- Job: close the rear of a subsea wrist's housing and bring all oil lines out. One per wrist, 60 a year.
- Datum: roll axis and the housing's rear face; y across, z up.
- Housing: 80 mm square with a 62 mm bore. The motor's end lies 6 mm inside it.
- Four M6 × 25 screws with 1.6 mm spring washers, at y ±30.5, z ±35. Their threads are in 10 mm dowels centred 9.5 mm inside the housing.
- Two grip lines at y ±31.5, z −21.5: a 7/16-20 SAE O-ring port outside, an 11.2 mm sealed tube inside; 210 bar proof.
- Two 19 mm motor tubes pass through at y 0, z ±13. Each carries a 3 mm O-ring in a groove of its own, 4 mm behind the housing's rear face. They may sit 0.2 mm off and must seal.
- A case drain and a relief valve, both 7/16-20 ports, open into the bore; 2 bar at most.
- Sea outside.

A hose port and a tube seat meet back to back here, and they set the thickness: 11.5 mm of port thread plus a 4.5 mm tube seat makes 16 mm. The plate is milled from 6061-T6 and black anodised, like any light part that meets the sea.

A 5 mm spigot with an O-ring centres it in the housing and carries side load, so the screws only pull. It stops 1 mm short of the motor. At proof pressure each tube seat pushes the plate off with 98.5 mm² × 21 MPa = 2.1 kN, close beside a screw.

Through the full 16 mm, a 25 mm screw would reach only 7.4 mm into the housing. Notches 8 mm deep sink the heads, so the thread passes right through the dowel.

The motor tubes get smooth 19.5 mm holes, whose play takes up their scatter. Drain and relief ports sit at y ±22, inside the spigot.

The part in OpenSCAD (millimetres):

```openscad
// Rear plate.
//
// x is across and y up (the brief's y and z). z runs forward along the roll axis from the plate's outer face,
// so the housing's rear face is at z = 16.

$fn = 96;
eps = 0.01;

LEAD = 0.5;  // lead-in chamfer
LARGE_FIT = 0.08;
M6_CLEAR = 6.6;
WIDTH = 80;
EDGE = 3;
REAR_T = 16;
TIE_Y = 30.5;
TIE_Z = 35;
TIES = [for (s = [[-1, 1], [1, 1], [1, -1], [-1, -1]]) [s[0] * TIE_Y, s[1] * TIE_Z]];
NOTCH_W = 11;
NOTCH_DEPTH = 8;
CAVITY_D = 62;
SPIGOT_L = 5;
PORT_D = 11.11;
PORT_PITCH = 1.27;
PORT_DRILL = 9.8;
PORT_SEAT_D = 12.45;
PORT_SEAT_L = 2.4;
PORT_TAPER = 12;
PORT_THREAD = 11.5 + 2 * PORT_PITCH;  // the standard's full thread and the tap's lead
GRIP_PORTS = [[-31.5, -21.5], [31.5, -21.5]];  // shut, open
ROLL_PORTS = [[0, 13], [0, -13]];
DRAIN_PORT = [22, 0];
VALVE_PORT = [-22, 0];
FITTING_PORTS = [each GRIP_PORTS, DRAIN_PORT];
PORTS = [each FITTING_PORTS, VALVE_PORT];
TUBE_D = 11.2;
TUBE_IN_PLATE = 4.5;
STEM_HOLE = 19.5;
O_GROOVE = [1.15, 2];  // depth, width; the spigot's ring has 1.5 mm cord

SPIGOT_D = CAVITY_D - LARGE_FIT;
SPIGOT_END = REAR_T + SPIGOT_L;
PORT_HEEL_D = PORT_SEAT_D - 2 * PORT_SEAT_L * tan(PORT_TAPER);

module square_section() {
    hull() {
        square([WIDTH, WIDTH - 2 * EDGE], center = true);
        square([WIDTH - 2 * EDGE, WIDTH], center = true);
    }
}

module spigot() {
    rotate_extrude($fn = 192)
        difference() {
            polygon([
                [0, REAR_T - eps],
                [SPIGOT_D / 2, REAR_T - eps],
                [SPIGOT_D / 2, SPIGOT_END - LEAD],
                [SPIGOT_D / 2 - LEAD, SPIGOT_END],
                [0, SPIGOT_END]
            ]);
            translate([CAVITY_D / 2 - O_GROOVE[0], REAR_T + SPIGOT_L / 2 - O_GROOVE[1] / 2])
                square(O_GROOVE);
        }
}

module notch() {
    translate([0, 0, -eps])
        linear_extrude(NOTCH_DEPTH + eps)
            hull()
                for (y = [0, NOTCH_W])
                    translate([0, y]) circle(d = NOTCH_W);
}

module port() {
    rotate_extrude()
        polygon([
            [0, -eps],
            [PORT_SEAT_D / 2, -eps],
            [PORT_SEAT_D / 2, 0],
            [PORT_HEEL_D / 2, PORT_SEAT_L],
            [PORT_D / 2, PORT_SEAT_L + (PORT_HEEL_D - PORT_D) / 2],
            [PORT_D / 2, PORT_THREAD],
            [PORT_DRILL / 2, PORT_THREAD],
            [PORT_DRILL / 2, SPIGOT_END + eps],
            [0, SPIGOT_END + eps]
        ]);
}

// Goes down from z = 0, with a 45 degree lead-in at the top.
module countersunk_hole(d, depth, lead) {
    rotate_extrude()
        polygon([
            [0, -depth],
            [d / 2, -depth],
            [d / 2, -lead],
            [d / 2 + lead + eps, eps],
            [0, eps]
        ]);
}

difference() {
    union() {
        linear_extrude(REAR_T) square_section();
        spigot();
    }
    for (p = TIES) {
        translate([p[0], p[1], -eps])
            cylinder(d = M6_CLEAR, h = REAR_T + 2 * eps);
        translate(p)
            rotate(p[1] > 0 ? 0 : 180) notch();
    }
    for (p = PORTS)
        translate(p) port();
    for (p = GRIP_PORTS)
        translate([p[0], p[1], REAR_T])
            countersunk_hole(TUBE_D, TUBE_IN_PLATE, LEAD);
    for (p = ROLL_PORTS)
        translate([p[0], p[1], SPIGOT_END])
            countersunk_hole(STEM_HOLE, SPIGOT_END + eps, 2 * LEAD);
}
```
